- Job: the removable top cover of a crop-spraying drone's body, over its electronics.
- Datum: body centre at arm-axis height; x across, y aft, z up.
- Body rim: corners at (±57, -169), (±141, -85), (±126, -14), (±141, 85) and (±57, 169). It lies at z = 26 and dips ahead of y = -135 to z = 2 at y = -167.
- A rubber gasket on the rim works at 3 mm. Its inner lip stands 2.4 mm inside the outline.
- Eight body posts with M3 threads: (±48.5, -147, 41), (±126, -74, 45), (±128, 77, 35), (±48.5, 150, 42).
- Inside: a controller 80 x 50 x 30 mm, centred on a deck whose top is at z = 41.5.
- Body and cover may differ by up to 1 mm in length after shrinkage.
- Strong sun, pesticide mist, daily hosing; taken off for repairs.
- 3,000 a year.

Sun and colour decide the material: ASA keeps both strength and colour outdoors. It is injection moulded with a 2 mm wall. The skirt follows the rim with 1.5 degrees of draft and stops 3 mm above it, where the gasket works.

A flat lid of this size would drum, so the top is a crown between two ridges with hollow flanks, which stiffens the thin wall. The crown's inside reaches about z = 83, well above the controller.

Each M3 screw sits in a 6.8 mm well with a 3 mm floor that rests on its post. The hole is 4 mm, so the screw floats 0.5 mm every way. Over the 297 mm between front and rear screws, that takes up the 1 mm difference. Outside edges are rounded to 3 mm.

The part in CadQuery (millimetres):

```python
"""Canopy."""

import math
import cadquery as cq

DRAFT = 1  # moulded walls
OUTLINE = [(57, -169), (141, -85), (126, -14), (141, 85), (57, 169)]  # right half, at the rim
RIM_Z = 26
NOSE_Z, NOSE_Y = 2, (-167, -135)  # the seam dips toward the nose
CANOPY_ROWS = [(-180, 33, 111, 32, 24), (-125, 59, 105, 55, 43), (-70, 76, 96, 73, 44), (-15, 84, 88, 82, 30),
               (35, 84, 79, 82, 30), (85, 77, 69, 74, 33), (132, 61, 62, 58, 28), (180, 35, 56, 34, 14)]
CANOPY_SIDE, CANOPY_WALL, CANOPY_DRAFT, CANOPY_EDGE = 150, 2, 1.5, 3
CANOPY_SCREWS = [(48.5, -147, 44), (126, -74, 48), (128, 77, 38), (48.5, 150, 45)]  # x, y, seat of the head
CANOPY_BOSS = 3
CANOPY_HOLE, CANOPY_WELL = 4, 6.8  # each M3 screw floats 0.5 every way, for the shrinkage of two large mouldings
GASKET_GAP = 3


def tan(angle):
    return math.tan(math.radians(angle))


def both_sides(half):
    """A closed outline from its right half."""
    return [*half, *((-x, y) for x, y in reversed(half) if x)]


def inset(points, by):
    """The polygon with every side moved inward, counter-clockwise."""
    corners = [cq.Vector(*p) for p in points]
    if sum(a.cross(b).z for a, b in zip(corners, corners[1:] + corners[:1])) < 0:
        corners.reverse()
    normals = [cq.Vector(0, 0, 1).cross(b - a).normalized() for a, b in zip(corners, corners[1:] + corners[:1])]
    moved = [c + (m + n) * (by / (1 + m.dot(n))) for c, m, n in zip(corners, normals[-1:] + normals, normals)]
    return [(p.x, p.y) for p in moved]


def prism(points, z0, z1, draft=0):
    """A polygon at z0, drawn to z1 and narrowing by the draft."""
    sections = [
        cq.Wire.makePolygon([cq.Vector(x, y, z) for x, y in inset(points, abs(z - z0) * tan(draft))], close=True)
        for z in (z0, z1)
    ]
    return cq.Workplane(obj=cq.Solid.makeLoft(sections, True))


def peg(d, z0, z1, draft=0, at=(0, 0)):
    """A round boss or core pin of diameter d at z0, narrowing toward z1."""
    profile = [(0, z0), (d / 2, z0), (d / 2 - abs(z1 - z0) * tan(draft), z1), (0, z1)]
    return cq.Workplane("XZ", origin=(*at, 0)).polyline(profile).close().revolve(360, (0, 0, 0), (0, 1, 0))


def above_seam(lift=0):
    """All that lies above the seam between body and canopy."""
    line = [(-250, NOSE_Z), (NOSE_Y[0], NOSE_Z), (NOSE_Y[1], RIM_Z), (250, RIM_Z), (250, 200), (-250, 200)]
    return cq.Workplane("YZ").polyline(inset(line, lift)).close().extrude(250, both=True)


CANOPY_SEATS = [(side * x, y, z) for x, y, z in CANOPY_SCREWS for side in (1, -1)]


def canopy_form(wall=0):
    """The canopy as a solid: a crown between two ridges, hollow flanks and a faceted skirt. With a wall, the room inside."""
    sections = []
    for y, crown, ridge_x, ridge_z, side_z in CANOPY_ROWS:
        swell = max(1 - (y / 160) ** 2, 0)  # the valleys beside the crown fade toward nose and tail
        top = [(ridge_x - wall / 3, ridge_z), (0.84 * ridge_x, ridge_z + 0.5 + 2 * swell), (0.56 * ridge_x, crown - 1 - 6 * swell), (0.28 * ridge_x, crown - 1.5 * swell)]
        top = [(x, z - 1.08 * wall) for x, z in both_sides([*top, (0, crown + swell)])]
        flank = [top[0], ((ridge_x + CANOPY_SIDE) / 2, (ridge_z + side_z) / 2 - 4 * swell - 0.5 - 1.25 * wall), (CANOPY_SIDE, side_z - 1.1 * wall)]
        sections.append(
            cq.Workplane("XZ", origin=(0, y, 0))
            .spline(flank[::-1])
            .spline(top)
            .spline([(-x, z) for x, z in flank])
            .lineTo(-CANOPY_SIDE, -20)
            .lineTo(CANOPY_SIDE, -20)
            .close()
            .val()
        )
    foot = -5 - wall
    skirt = prism(inset(both_sides(OUTLINE), wall - (RIM_Z - foot) * tan(CANOPY_DRAFT)), foot, 100, CANOPY_DRAFT)
    return (
        cq.Workplane(obj=cq.Solid.makeLoft(sections))
        .intersect(skirt)
        .edges()
        .filter(lambda edge: edge.Center().z > 0)
        .fillet(CANOPY_EDGE - wall)
    )


room = canopy_form(CANOPY_WALL)
for x, y, z in CANOPY_SEATS:
    room = room.cut(peg(CANOPY_WELL + 2.8, z - CANOPY_BOSS, z + 12, -DRAFT, (x, y)))
# the roots of the screw bosses
room = room.faces("%CONE").edges("not (%CIRCLE or %LINE)").fillet(CANOPY_WALL / 4)

canopy = canopy_form().intersect(above_seam(GASKET_GAP)).cut(room)
for x, y, z in CANOPY_SEATS:
    canopy = canopy.cut(peg(CANOPY_WELL, z, z + 15, -DRAFT, (x, y)))
    canopy = canopy.cut(peg(CANOPY_HOLE, z - CANOPY_BOSS - 1, z + 1, at=(x, y)))

result = canopy
```
